One conductor of a relay socket, carrying 6 A from a screw clamp down to a blade contact. The datum is the point where the screw's tip bears, with x toward the incoming wire and z up.

At the datum the strip is the fixed anvil of the clamp. The screw's 2.2 mm point presses down on it at z 0 with 1,170 N, and the wire is squeezed up from below. A steel cage, 2.35 mm wide inside, slides up and down round it between x −2.5 and 2.4. The housing leaves room from x −4.6 to 3.8.

The contact, 2.6 mm long and 2.4 mm wide, is welded on at x −10.4, y 1.5, with its base at z −15.1. A rib carries the strip there from z −16.1. The air reaches +60 °C, and the joint is tinned. We use 300,000 a year.

Brass C260 conducts well and takes tight bends, and a progressive die suits the number. One thickness, 1 mm, and a width of 2.2 mm leave 0.075 mm a side inside the cage.

The tongue runs from x 3.6 back under the screw. At x −4 the strip turns down, 1 mm clear of the cage's back, and at the bottom turns away to the contact, ending at x −11.7. The bends have an inner radius of 0.8 mm. On the lower run a slanted jog shifts it 1.5 mm sideways to the blade. There it narrows to about 2 mm, so the current density is 6 / 2 = 3 A/mm².

From screw to blade is about 25 mm, or 0.7 mΩ, which makes 0.025 W at 6 A. The screw's point bears with 1,170 / 3.8 = 310 MPa, so it may leave a mark in the brass.

The model, in OpenSCAD:

```openscad
// Strip 1.

$fn = 96;

LENGTH = 75;
WIDTH = 23;
TOP = 47;
BLADE_PITCH = 4.4;
NC_X = -9.7;
PITCH = 5.4;
STRIP_T = 1;  // 2.7 A a mm2
STRIP_W = 2.2;
STRIP_R = 0.8;
TONGUE = 3.6;
TOP_FACE = 12.9;
ROW_X = -20.1;
POLE = 1.5;
BLADE_Y = POLE * BLADE_PITCH;
SCREW_Y = POLE * PITCH;
CONTACT_L = 2.6;
CONTACT_Z = 19;
RISER = -4;  // where an upper strip comes down behind its cage
JOG = [-5.5, -8.7];  // where a strip steps from screw pitch to blade pitch

way = ROW_X > 0 ? 1 : -1;

function reversed(points) = [for (i = [len(points) - 1 : -1 : 0]) points[i]];

// The points of an arc, from angle a0 to a1.
function arc(centre, r, a0, a1, steps = $fn / 4) =
    [for (i = [0 : steps]) let (a = a0 + (a1 - a0) * i / steps) centre + r * [cos(a), sin(a)]];

// The outline of a band along this line, which runs mainly in x.
function band(line, width) = concat(
    [for (p = line) p + [0, width / 2]],
    [for (p = reversed(line)) p - [0, width / 2]]
);

// One face of the strip from the side: tongue, riser, and the foot under the contact.
// side is 1 for the upper face, -1 for the lower one.
function strip_face(side) =
    let (
        blade = way * (NC_X - ROW_X),
        mid = -STRIP_T / 2,
        foot = CONTACT_Z - TOP + TOP_FACE + mid,
        r = STRIP_R + STRIP_T / 2,
        shift = side * STRIP_T / 2
    )
    concat(
        [[TONGUE, mid + shift]],
        arc([RISER + r, mid - r], r + shift, 90, 180),
        arc([RISER - r, foot + r], r - shift, 0, -90),
        [[blade - CONTACT_L / 2, foot + shift]]
    );

// The section of the bent strip.
module folded() {
    polygon(concat(strip_face(1), reversed(strip_face(-1))));
}

// The strip from above: the jogged band, with its corners rounded.
module strip_outline() {
    step = way * (BLADE_Y - SCREW_Y);
    r = STRIP_T / 2;
    offset(r = -r) offset(delta = r)
        offset(r = r) offset(delta = -r)
            polygon(band([[LENGTH, 0], [JOG[0], 0], [JOG[1], step], [-LENGTH, step]], STRIP_W));
}

module strip() {
    intersection() {
        rotate([90, 0, 0])
            linear_extrude(height = 2 * WIDTH, center = true)
                folded();
        linear_extrude(height = 2 * LENGTH, center = true)
            strip_outline();
    }
}

strip();
```
